On a reducer's crankshaft, a caged roller set must be kept from wandering endways off its eccentric. This part gives the cage a face to run against. Radii count from the shaft's main axis.

- It sits on a 25 mm journal, clamped between the eccentric's end face and the back of a taper bearing's inner ring, 1.8 mm apart.
- The bearing ring's back face ends at radius 20 mm.
- The cage spans radii 20.5 to 26.5 mm about an axis offset by 2.3 mm.
- The rollers run in a disc's 56 mm bore, chamfered 0.5 mm at each mouth, about the same offset axis as the cage. The disc can float endways until its face is level with the eccentric's end face.
- Fixed posts come within 36.5 mm of the shaft's axis.
- It turns with the shaft at up to 1,500 rpm, in grease, with light rubbing and no drive load.
- 30,000 a year.

The bearing ring alone cannot guide the cage. On the side toward the throw the cage begins at 20.5 + 2.3 = 22.8 mm, beyond the ring's 20 mm. A washer 50 mm across reaches 25 mm and still covers 2.2 mm of the cage there, well clear of the posts. It can be only a little wider, or the disc would rub on it: opposite the throw the disc's face begins at 28 + 0.5 - 2.3 = 26.2 mm, outside the bore's chamfer. That leaves 1.2 mm, or 1 mm when the washer sits to one side on its journal.

The 25.4 mm bore slips over the journal. Clamping holds the washer, so it needs no key or tab.

At 30,000 a year a flat ring suits a compound die, which pierces and blanks it in one stroke. C45 can be hardened against the rubbing cage. Both faces are ground to 1.8 mm afterwards, because the washer also sets where the bearing sits.

The model, in OpenSCAD:

```openscad
// Crank washer.

$fn = 192;

washer_od = 50;
washer_bore = 25.4;
washer_t = 1.8;  // guides the roller set's cage

eps = 0.01;

module washer() {
    difference() {
        cylinder(d = washer_od, h = washer_t);
        translate([0, 0, -eps])
            cylinder(d = washer_bore, h = washer_t + 2 * eps);
    }
}

washer();
```
